Cover for the encoder on the back of a small motor. It keeps fingers and wire ends off a spinning magnet and must come off for repair. Take the motor's rear face as z = 0, with z away from the motor, in mm.

- **Seat:** a ring 25.1 across and 2.5 high stands on that face. At its foot is a groove 24.3 across, full depth up to z = 0.9 and ramping out by z = 1.35.
- **Turning stop:** the motor's 27.5 rim has a notch 3.6 wide and 1 deep at -Y.
- **Inside:** a circuit board 24.4 across at z = 2.5 to 3.5; a magnet 14 across and the shaft's end, up to z = 9.7.
- **Lead:** six 1.1 wires side by side, 8.6 wide in all, leaving along +Y at z = 1.4 to 2.6.

Room: 30 across, 20 long. Indoor use, handled by pupils. 4,000 a year.

It should snap on without tools and survive being pulled off, so I mould it in PP, which bends without cracking.

The cup is 27.5 mm across, 12.5 long and 1.1 thick, with 0.8 degrees of draft. The roof clears the magnet and shaft by 1.7 mm. Four barbs inside the rim hook 0.3 mm into the seat's groove. The rim stretches by 2.4 % of its radius to snap on, and by 3.2 % as the barbs strip off the mould's core; PP stands both. They slope 30 degrees on the way on and 42 on the way off, so the cap holds but can be removed.

A lug 3.4 mm wide reaches 1.5 mm past the rim into the motor's notch, so the cap cannot turn against the lead. Opposite it a notch, 9.6 mm wide at its narrow end and 2.8 high, lets the wires out. Two slits run 4 mm up from the rim. Slits and notch have 3 degrees of draft, so the core can form them.

The model, in FreeCAD:

```python
"""Encoder cap."""

import math
import FreeCAD as App
import Part
from FreeCAD import Vector

BELL_NOTCH_W = 3.6
BELL_NOTCH_DEPTH = 1
CAP_D, CAP_L, CAP_WALL, CAP_EDGE_R, CAP_DRAFT = 27.5, 12.5, 1.1, 0.6, 0.8
CAP_SLIT_W, CAP_SLIT_L = 1, 4
WINDOW_DRAFT = 3  # on the sides of the slits and of the lead's notch
CAP_LUG_L, CAP_LUG_TAPER = 1.5, 4  # the lug keys the cap in the end bell's notch opposite the lead
SEAT_H = 2.5
CAP_PLAY = 0.1
BARBS, BARB_ARC, BARB_H, BARB_Z, BARB_RAMP = 4, 18, 0.4, 0.9, 0.45  # they hook 0.3 into the groove of the motor's seat
WIRE_NOTCH_W, WIRE_NOTCH_H = 9.6, SEAT_H + 0.3

AXIS_Z = Vector(0, 0, 1)


def slope(height, angle):
    return height * math.tan(math.radians(angle))


def drafted_plug(radius, height, edge_r):
    """A cone with the cap's draft that stands on z = 0, its top edge rounded."""
    plug = Part.makeCone(radius, radius - slope(height, CAP_DRAFT), height)
    return plug.makeFillet(edge_r, [e for e in plug.Edges if e.CenterOfMass.z > height - 0.01])


def half_section(*corners):
    """A section to revolve about Z, from corners (radius, z)."""
    points = [Vector(r, 0, z) for r, z in corners]
    return Part.Face(Part.makePolygon(points + points[:1]))


def encoder_cap_envelope():
    """The cap's outside as a solid; its open rim lies on z = 0."""
    return drafted_plug(CAP_D / 2, CAP_L, CAP_EDGE_R)


def encoder_cap_windows():
    """The lead's notch and the pair of slits, as drafted prisms that stand on the rim."""
    bottom = WIRE_NOTCH_W / 2 + slope(WIRE_NOTCH_H, WINDOW_DRAFT)
    top = WIRE_NOTCH_W / 2
    notch = Part.Face(Part.makePolygon([
        Vector(-bottom, 0, 0),
        Vector(bottom, 0, 0),
        Vector(top, 0, WIRE_NOTCH_H),
        Vector(-top, 0, WIRE_NOTCH_H),
        Vector(-bottom, 0, 0),
    ])).extrude(Vector(0, CAP_D, 0))

    bottom = (CAP_SLIT_W + slope(CAP_SLIT_L, WINDOW_DRAFT)) / 2
    top = bottom - slope(CAP_SLIT_L, WINDOW_DRAFT)
    slits = Part.Face(Part.makePolygon([
        Vector(-CAP_D, -bottom, 0),
        Vector(-CAP_D, bottom, 0),
        Vector(-CAP_D, top, CAP_SLIT_L),
        Vector(-CAP_D, -top, CAP_SLIT_L),
        Vector(-CAP_D, -bottom, 0),
    ])).extrude(Vector(2 * CAP_D, 0, 0))
    return [notch, slits]


def lug_section(z, inset):
    """The key lug's outline at height z, drawn in by inset on all sides."""
    r = CAP_D / 2 - inset
    x = BELL_NOTCH_W / 2 - CAP_PLAY - inset
    y_in = BELL_NOTCH_DEPTH - CAP_PLAY / 2 - CAP_D / 2 - inset
    y_out = -math.sqrt(r**2 - x**2)
    left, right = Vector(-x, y_out, z), Vector(x, y_out, z)
    arc = Part.Arc(left, Vector(0, -r, z), right).toShape()
    sides = Part.makePolygon([right, Vector(x, y_in, z), Vector(-x, y_in, z), left])
    return Part.Wire([arc] + sides.Edges)


envelope, windows, inside, roof = encoder_cap_envelope(), encoder_cap_windows(), CAP_D / 2 - CAP_WALL, CAP_L - CAP_WALL
cap = envelope.cut(drafted_plug(inside, roof, 0.4))

# barbs: 30 degrees on the way on, 42 on the way off
barb = half_section((inside + 0.2, 0), (inside, 0), (inside - BARB_H, BARB_Z - 0.2), (inside - BARB_H, BARB_Z), (inside, BARB_Z + BARB_RAMP), (inside + 0.2, BARB_Z + BARB_RAMP))
barbs = []
for k in range(BARBS):
    start = barb.rotated(Vector(0, 0, 0), AXIS_Z, (k + 0.5) * 360 / BARBS - BARB_ARC / 2)
    barbs.append(start.revolve(Vector(0, 0, 0), AXIS_Z, BARB_ARC))

# key lug
lug = Part.makeLoft([lug_section(0, 0), lug_section(-CAP_LUG_L, slope(CAP_LUG_L, CAP_LUG_TAPER))], True, True)

cap = cap.multiFuse(barbs + [lug]).removeSplitter()
for window in windows:
    cap = cap.cut(window)

result = cap.removeSplitter()
Part.show(result)
```
